The forearm sleeve of a powered glove has a cut cloth edge at its wrist end, which rubs on the cuff and is tugged each time the sleeve is put on. It needs an edge finish.

- Axes: x runs from the wrist up the arm, y toward the back of the arm, z toward the thumb side. The cloth's edge lies at x = 18.
- Just behind the edge the sleeve is an oval from z = -45 to 31, reaching 43.5 mm to the front and 27.5 mm to the back.
- Two zips run along the top, centred on y = 0 and y = -12, with tapes 8 mm wide. Both must open fully, and the strip between them is exchanged to suit the arm.
- It is sewn to the 1 mm cloth and must hold the mouth's shape.
- Sweat, dust, daily use.
- 50 a year.

The edge needs something that neither frays nor stretches, so I use 1.2 mm woven webbing. It is hot cut, which seals its ends, and set over a form to the oval of the mouth.

It is 10 mm wide: enough to stand a millimetre proud of the cloth's edge and still leave 9 mm on the cloth for stitching.

The strip does not close into a ring. It starts at y = 5, goes round the back, underside and front, and ends at y = -17. Each end thus stays 1 mm clear of a zip tape. A closed ring would tie the zips shut and trap the exchangeable strip between them.

The binding lies on the outside of the cloth in a single layer, so the wrist side gains no ridge. But by itself it leaves the cloth's cut edge bare on the inside, and the exchangeable strip's edge bare on both sides, and there they would fray. So the whole cut edge of the mouth is overcast 4 mm wide before the binding is sewn on. The exchangeable strip is a piece of its own: I ask its designer to have the wrist end of each one overcast 4 mm wide too, before it is sewn to its zips.

CAD program (OpenSCAD, mm):

```openscad
// Binding. The solid's x, y and z are the sleeve's y, z and x, and its z = 0 lies at x = 17 on the sleeve.
//
// The cloth's cut edge is overcast 4 wide before the binding is sewn on.

$fn = 360;

WEBBING = 1.2;
MOUTH_X = 18;
REAR_X = 193;
// x, z0, z1, front, back, low, high, flat_front, flat_back
SHELL = [
    [MOUTH_X, -44, 31, 43, 27, 2.4, 2.2, 0, 0],
    [28, -46, 31, 44, 28, 2.4, 2.2, 0, 0],
    [42, -53, 32, 49, 33, 2.6, 2.1, 0, 6],
    [58, -56.5, 33, 53, 44, 2.7, 2.0, 0, 22],
    [72, -60, 34, 55, 54, 2.7, 2.1, 0, 40],
    [86, -64.5, 36, 57, 58, 2.7, 2.1, 0, 48],
    [105, -67, 39, 59, 59, 2.8, 2.1, 0, 50],
    [128, -70, 42, 62, 60, 2.8, 2.0, 0, 50],
    [160, -71, 49, 65, 61, 2.8, 2.0, 0, 50],
    [177, -71, 51, 65, 61, 2.8, 2.0, 0, 50],
    [186, -67, 51, 60, 61, 2.6, 2.0, 0, 50],
    [REAR_X, -58, 50, 48, 61, 2.3, 2.0, 0, 50],
];
BINDING_WIDTH = 10;
ZIP_GAP = 10;
SIZING_WIDTH = 12; // the band between the sleeve's two zips is changed for a wider one to suit the arm

function sum(v) = v * [for (a = v) 1];
function tenths(a) = round(a * 10) / 10;
function left(heading) = [-sin(heading), cos(heading)];

// Evenly spaced points [y, z] round a row's section, from the top over the front.
function rim(row, count) =
    let (z0 = row[1], z1 = row[2], low = row[5], high = row[6])
    [for (half = [[-row[3], row[7], 1], [row[4], row[8], -1]])
        let (
            depth = half[0], flat = half[1], way = half[2],
            fine = [for (k = [0:200])
                let (up = way * cos(k * 180 / 200), out = sin(k * 180 / 200), power = 2 / (up > 0 ? high : low))
                [depth * pow(out, power),
                 (z0 + z1) / 2 + sign(up) * (flat / 2 + (z1 - z0 - flat) / 2 * pow(abs(up), power))]],
            run = [for (k = 0, s = 0; k <= 200; s = s + norm(fine[min(k + 1, 200)] - fine[k]), k = k + 1) s],
            ys = [for (k = [0:200]) [run[k], fine[k][0]]],
            zs = [for (k = [0:200]) [run[k], fine[k][1]]]
        )
        for (k = [0:count / 2 - 1])
            let (length = run[200] * k / (count / 2))
            [lookup(length, ys), lookup(length, zs)]];

// The step that length s falls in, and the length left over in it.
function place(steps, s, k = 0) =
    k < len(steps) - 1 && s > steps[k] ? place(steps, s - steps[k], k + 1) : [k, s];

// Rows at even steps, on curves that pass through the given ones and never overshoot them.
function even(rows, count) =
    let (
        last = len(rows) - 2,
        steps = [for (i = [0:last])
            let (d = rows[i + 1] - rows[i])
            norm([d[0], max([for (j = [1:4]) abs(d[j])])])],
        rates = [for (i = [0:last]) (rows[i + 1] - rows[i]) / steps[i]],
        slopes = [
            rates[0],
            for (i = [1:last])
                [for (j = [0:len(rows[0]) - 1])
                    let (p = rates[i - 1][j], q = rates[i][j])
                    p * q > 0 ? 2 * p * q / (p + q) : 0],
            rates[last]
        ],
        total = sum(steps)
    )
    [for (i = [0:count - 1])
        let (at = place(steps, i * total / (count - 1)), k = at[0], h = steps[k], t = at[1] / h)
        (1 + 2 * t) * pow(1 - t, 2) * rows[k] + t * pow(1 - t, 2) * h * slopes[k]
            + t * t * (3 - 2 * t) * rows[k + 1] + t * t * (t - 1) * h * slopes[k + 1]];

function row_at(rows, x) =
    let (
        fine_rows = even(rows, 900),
        nearest = min([for (row = fine_rows) abs(row[0] - x)])
    )
    [for (row = fine_rows) if (abs(row[0] - x) == nearest) row][0];

// The z of a row's outline at y, on top.
function edge_height(row, y) =
    let (
        z0 = row[1], z1 = row[2], n = row[6],
        depth = y < 0 ? row[3] : row[4],
        flat = y < 0 ? row[7] : row[8]
    )
    (z0 + z1) / 2 + (flat + (z1 - z0 - flat) * pow(1 - pow(abs(y) / depth, n), 1 / n)) / 2;

// For a strap whose right face follows the corners of path: [turn to the left in degrees, that face's radius, length that the bend takes from each side] at each corner.
function folds(path, thickness) =
    [for (k = [1:len(path) - 2])
        let (
            u = path[k] - path[k - 1],
            v = path[k + 1] - path[k],
            turn = (atan2(v[1], v[0]) - atan2(u[1], u[0]) + 540) % 360 - 180,
            room = (min(norm(u), norm(v)) - 1.3 * thickness) / 2,
            radius = min(floor(2 * room / tan(abs(turn) / 2)) / 2, 60)
        )
        [turn, radius, radius * tan(abs(turn) / 2)]];

// The corners [y, z], clockwise from the bottom, of a strap that touches the row's section between them.
function girdle(row, count) =
    let (fine = rim(row, 2 * count))
    [for (k = [1:2:2 * count - 1])
        let (
            before = fine[(3 * count - k + 1) % (2 * count)],
            here = fine[(3 * count - k) % (2 * count)],
            after = fine[(3 * count - k - 1) % (2 * count)],
            corner = here + (here - (before + after) / 2) * 0.9
        )
        [tenths(corner[0]), tenths(corner[1])]];

// Round the mouth, from one zip to the other.
function binding_path() =
    let (
        row = row_at(SHELL, MOUTH_X + BINDING_WIDTH / 2),
        corners = girdle(row, 16),
        start = ZIP_GAP / 2,
        end = -SIZING_WIDTH - ZIP_GAP / 2
    )
    [
        [start, tenths(edge_height(row, start))],
        for (k = [9:15]) corners[k],
        for (k = [0:6]) corners[k],
        [end, tenths(edge_height(row, end))]
    ];

// One face of the strap, at a distance to the left of the path.
function face(path, bends, side) =
    let (
        last = len(path) - 1,
        ways = [for (k = [0:last - 1]) let (d = path[k + 1] - path[k]) atan2(d[1], d[0])]
    )
    [
        path[0] + side * left(ways[0]),
        for (k = [0:len(bends) - 1])
            let (
                turn = bends[k][0], radius = bends[k][1], back = bends[k][2],
                way = ways[k],
                centre = path[k + 1] - back * [cos(way), sin(way)] + sign(turn) * radius * left(way),
                steps = max(1, ceil(abs(turn) * $fn / 360))
            )
            for (i = [0:steps])
                centre + (side - sign(turn) * radius) * left(way + turn * i / steps),
        path[last] + side * left(ways[last - 1])
    ];

module webbing(path, thickness, width) {
    bends = folds(path, thickness);
    right_face = face(path, bends, 0);
    left_face = face(path, bends, thickness);
    linear_extrude(height = width)
        polygon([
            each right_face,
            for (i = [len(left_face) - 1:-1:0]) left_face[i]
        ]);
}

webbing(binding_path(), WEBBING, BINDING_WIDTH);
```
